This hub carries the two sweeping arms of a floor robot's side brush and meets every door sill and chair leg first. Heights are from the end of its upright axle, which is 12.4 mm above the floor.

The axle is 5.95 across. Its last 6 mm have two flats 4.4 apart, ending in a shoulder, and there is an M3 thread in its end. The robot's floor is at +2.1 to -0.4 with an 11.6 hole. A felt ring of bore 10.7 lies on it. Below, a cover has a 23 mm hole, down to -2.4. The arms are soft sleeves 2.8 across, opposite each other, that end 26 from the axis; the bristles in them reach 84.

It turns at 150 rpm, with 0.12 N m in a jam. Owners take it off to clean it. Hair and grit are everywhere. Yearly need: 120,000.

Knocks and sills decide the shape and the plastic. I mould it in nylon, which is tough, as a saucer 22 mm across with a sloping lower edge that rides up over things. Its lowest point is 5.9 above the floor, and it clears the cover's hole by nearly 0.6 all round. The edge keeps its 45 degree slope at the sockets too, which have no bosses of their own: round ones, 4.8 across and ending square at 11 from the axis, would stand 2.4 beyond the slope's foot and just as low, and could catch on a sill. The slope bares the underside of each arm over the last 1.4 of its socket.

A sleeve of 10.4 to 10.7 rises through the floor and nearly fills the felt ring's bore, so little hair gets past.

The flatted bore is 0.06 over the axle, to slide off by hand. It is 6.2 long on flats of 6, so a washer under an M3 screw clamps the hub against the shoulder and not against the axle's end. In a jam the flats see about 8 MPa. A 7.4 recess from below hides screw and washer.

Each arm is glued into a socket 2.86 wide and 6 deep. Pockets 3 deep between the sockets keep the saucer from being a thick lump that sinks.

CAD program (FreeCAD, mm):

```python
"""Brush hub. A smooth saucer that rides up over edges; z = 0 is the axle's end, and the sockets of the two arms lie along x."""

from math import radians, tan

import FreeCAD as App
import Part
from FreeCAD import Vector

DRAFT, RIB_DRAFT = 1, 0.6
AXLE_D = 5.95
AXLE_FLAT = 2.2
AXLE_END = 6
HUB_L = AXLE_END + 0.2  # longer than the flats, so that the screw clamps it
HUB_R = 11
TUFT_Z = -4.1
TUFT_D = 2.8
TUFT_X0 = 5
TUFT_X1 = 11


def turned(profile):
    """A solid of revolution about z through (radius, z) points, closed along the axis."""
    points = [(0, profile[0][1]), *profile, (0, profile[-1][1])]
    wire = Part.makePolygon([Vector(r, 0, z) for r, z in points + points[:1]])
    return Part.Face(wire).revolve(Vector(0, 0, 0), Vector(0, 0, 1), 360)


def cone(d, tip, root, angle=RIB_DRAFT):
    """A drafted round post: d across at its tip."""
    return turned([(d / 2, tip), (d / 2 + abs(tip - root) * tan(radians(angle)), root)])


def flatted(play):
    """The end of an axle."""
    width = 2 * AXLE_FLAT + play
    axle = Part.makeCylinder((AXLE_D + play) / 2, HUB_L, Vector(0, 0, AXLE_END - HUB_L))
    flats = Part.makeBox(width, 2 * AXLE_D, HUB_L + 2, Vector(-width / 2, -AXLE_D, AXLE_END - HUB_L - 1))
    return axle.common(flats)


low, high = TUFT_Z - 2.4, TUFT_Z + 2.4
hub = turned([(5.2, AXLE_END), (5.35, high), (HUB_R - 0.1, high), (HUB_R, TUFT_Z), (HUB_R - 2.4, low)])

# the pockets narrow toward their floor, on either side of a bar that holds the tufts
floor = low + 1.8
y0 = (TUFT_D + 2.4) / 2
y1 = y0 + (high - floor) * tan(radians(DRAFT))
section = [(-y1, floor), (y1, floor), (y0, high), (-y0, high), (-y1, floor)]
bar = Part.Face(Part.makePolygon([Vector(-HUB_R, y, z) for y, z in section])).extrude(Vector(2 * HUB_R, 0, 0))
pockets = cone(2 * HUB_R - 4.4, high, floor, -DRAFT).cut(cone(11.4, high, floor, DRAFT)).cut(bar)

hub = hub.cut(pockets)
hub = hub.cut(cone(7.4, AXLE_END - HUB_L, low))
hub = hub.cut(flatted(0.06))
for way in (1, -1):
    socket = Part.makeCylinder((TUFT_D + 0.06) / 2, TUFT_X1 + 1 - TUFT_X0, Vector(way * TUFT_X0, 0, TUFT_Z), Vector(way, 0, 0))
    hub = hub.cut(socket)  # out through the slope; a boss here would catch on sills

result = hub.removeSplitter()
Part.show(result)
```
